Four M6 cap screws clamp a wire feeder's tray to a robot arm through insulating plastic bushes. A bare screw head would crush the plastic. This part goes between head and bush.

- Bush: flat collar 28 mm across, with a 6.4 mm hole for the screw. It stands on a tray hole of 9.4 mm, and may be loaded to 8 MPa at normal torque and 16 MPa at twice that.
- Screw: head 10 mm across, tightened to 5 N m, which pulls about 4.2 kN. A careless fitter may reach double.
- Surroundings: a sheet-metal floor that may carry welding voltage has a 32 mm hole round the bush, and its top lies 1 mm below the bush's top face. Do not touch it.
- Indoor air with welding dust.

The maker uses 1,600 a year.

Under the bare head the plastic would see 4.2 kN on 46 mm², about 90 MPa. It takes nearly the whole collar to get below 8 MPa: 28 mm across, less the 9.4 mm hole beneath, is 546 mm² and 7.7 MPa. At twice the torque it is about 15 MPa, just under the 16 allowed. Going wider would gain nothing on the bush and would near the live floor.

That only works if the disc stays flat. Between the head's ring and the collar's mean radius lie about 6 mm, so the bending moment is 4.2 kN / π × 6 mm = 8 N m. A 4 mm thickness has 58 mm³ across the hole, which gives about 140 MPa, and C45 bears double that as well.

The hole is 6.4 mm, like the bush's. The washers are turned from bar, parted off, faced, tumbled to take off the burrs, and blackened.

CAD program (FreeCAD, mm):

```python
"""Tray washer."""

import FreeCAD as App
import Part
from FreeCAD import Vector

TRAY_BUSH = (28, 3, 9)
TRAY_WASHER_T, BUSH_BORE = 4, 6.4


def ring(outer, inner, height):
    return Part.makeCylinder(outer / 2, height).cut(Part.makeCylinder(inner / 2, height))


def make_tray_washer():
    return ring(TRAY_BUSH[0], BUSH_BORE, TRAY_WASHER_T)


result = make_tray_washer()
Part.show(result)
```
